Hangs a propeller unit from the main spar of a flying wing.

- Spar: tube 203.2 mm across. Its axis is the datum.
- The unit's carrier is a tube 50.8 mm across, which runs fore and aft, square to the spar and 201.6 mm below its axis.
- The wing's underside lies 139.6 mm below the axis. The openings in the skin should stay small.
- A rib stands 80 mm to one side. The strap has to go on from above after the ribs are in place.
- Load: 16 kg at 1.5 m ahead of the spar, at 2 g.
- The spar's thin wall must not be drilled.
- 30 a year, down to -70 °C.

The unit's weight levers on the carrier tube: 314 N at 1.5 m ahead. Two supports fore and aft of the spar take that as a couple, and a strap over the spar gives both in one piece. It is an upside-down U that drops on from above and is bonded to the upper half of the tube, so the spar needs no holes.

The legs stand 206 mm apart. The front one carries 314 × 1.60 / 0.206 = 2.4 kN. Each leg has a 51.2 mm hole for the carrier, with 0.2 mm all round for glue. At 76 mm wide and 3.04 mm thick, 75 mm² remains beside the hole, which gives 32 MPa. The legs run on 40 mm below the carrier's axis to close the hole.

Sheet 5052-H32 rolls to the spar's radius without cracking. The blank is cut flat by laser, holes included. Only two narrow slots are needed in the skin.

CAD program (OpenSCAD, mm):

```openscad
// Strap. Wrapped over the spar; its legs come out under the wing and hold the lug.

$fn = 192;

CHORD = 2440;
AIRFOIL = [[CHORD, 2, 0], [2040, 42, 5000], [965, 221, 3700], [379, 207, 1400], [70, 97, 280], [0, 22, 50],
           [0, -29, 42], [93, -65, 340], [321, -84, 2000], [CHORD, -2, 0]];
BOND = 0.1;
SLIDE = 0.2;
SPAR_Y = 690;
SPAR_Z = 70;
SPAR_D = 203.2;
LUG_DROP = 62;
STRAP_W = 76;
STRAP_T = 3.04;
STRAP_END = 40;
LUG_D = 50.8;
eps = 0.01;

// z at y on the airfoil's straight between two corners.
function height(y, first, second) =
    let (a = AIRFOIL[first], b = AIRFOIL[second])
    a[1] + (b[1] - a[1]) * (y - a[0]) / (b[0] - a[0]);

BELLY_SLOPE = atan(height(1, 8, 9) - height(0, 8, 9));
BELLY_DROP = (SPAR_Z - height(SPAR_Y, 8, 9)) * cos(BELLY_SLOPE);  // from the spar's axis to the underside

inner = SPAR_D / 2 + BOND;
leg = BELLY_DROP + LUG_DROP + STRAP_END;

// A round top with straight sides down to -drop.
module arch(radius, drop) {
    circle(radius);
    translate([-radius, -drop]) square([2 * radius, drop]);
}

module strap() {
    difference() {
        rotate([90, 0, 90])
            linear_extrude(STRAP_W, center = true)
                difference() {
                    arch(inner + STRAP_T, leg);
                    arch(inner, leg + eps);
                }
        translate([0, 0, -BELLY_DROP - LUG_DROP])
            rotate([90, 0, 0])
                cylinder(d = LUG_D + 2 * SLIDE, h = 2 * SPAR_D, center = true);
    }
}

strap();
```
